Task: join a lift motor to the top of a drone's boom. Origin: the motor's axis at the boom's top face, x along the boom.

- Motor: flat base of 42 mm diameter, with four M4 threads 5 mm deep on a 30 mm circle, at 45 degrees to the boom.
- Boom: thin square tube, 28 mm wide with a flat top. Two M5 bolts come up through it at x ±24 and end 5.5 mm above its top.
- The rotor lifts with 100 N and twists with 2.8 N m.
- The motor's wires leave along the boom, over one of the bolts, so no bolt may stand above the mounting face.
- A round fairing of 60.8 mm inside diameter surrounds this joint.
- The motor must come off with hand tools.
- Rain and vibration.

Four per aircraft: 24 a year.

The motor's screws can't reach through the boom, and the boom's bolts lie just outside the motor's base. A plate has to turn one pattern into the other. I laser-cut it from 6 mm 6061-T6 and drill, countersink and tap it in a jig.

It is a 60 mm disc, which fits the fairing. The motor is screwed on from below with countersunk M4, because the plate lies flat on the boom. An M4 x 10 leaves 4 mm in the motor's 5 mm of thread.

The boom's bolts go into M5 threads in the plate itself and end 0.5 mm under its top, so nothing stands above it. Their holes clear the motor's base by 0.5 mm. 6 mm gives them more than one diameter of thread.

Plain threads alone would let these two bolts and the motor's four screws shake loose, and the rotor would go with them. So all six are fitted with medium-strength threadlocker, which a hand key still breaks. It is put on afresh each time they have been out.

A 12 mm hole in the middle and two of 10 mm beside it are cut as well. They leave 28 mm of width there, where thrust bends the plate by 50 N × 13.4 mm: about 4 MPa.

The model, in FreeCAD:

```python
"""Motor plate. Its two M5 bolts and four M4 screws are fitted with medium-strength threadlocker."""

import math
import FreeCAD as App
import Part
from FreeCAD import Vector

SIDES = (-1, 1)  # both ways along the boom
CLEAR = {3: 3.4, 4: 4.5, 5: 5.5}  # clearance holes
PLATE_D, PLATE_T, PLATE_BOLT_X = 60, 6, 24
PLATE_HOLES, MOTOR_SINK_D = [(0, 0, 12), (0, -21, 10), (0, 21, 10)], 9  # x, y, diameter
MOTOR_BOLT_CIRCLE = 30  # four M4


def circle_of(diameter, count=4, start=45):
    return [(diameter / 2 * math.cos(a := math.radians(start + k * 360 / count)), diameter / 2 * math.sin(a)) for k in range(count)]


def hole(x, y, radius):
    return Part.makeCylinder(radius, PLATE_T + 2, Vector(x, y, -1))


plate = Part.makeCylinder(PLATE_D / 2, PLATE_T)
for x, y, diameter in PLATE_HOLES:
    plate = plate.cut(hole(x, y, diameter / 2))
for s in SIDES:
    plate = plate.cut(hole(s * PLATE_BOLT_X, 0, 2.5))

# 90 degree countersinks, open at the underside
screw_r, sink_r = CLEAR[4] / 2, MOTOR_SINK_D / 2
for x, y in circle_of(MOTOR_BOLT_CIRCLE):
    plate = plate.cut(hole(x, y, screw_r))
    plate = plate.cut(Part.makeCone(sink_r, screw_r, sink_r - screw_r, Vector(x, y, 0)))

result = plate.removeSplitter()
Part.show(result)
```
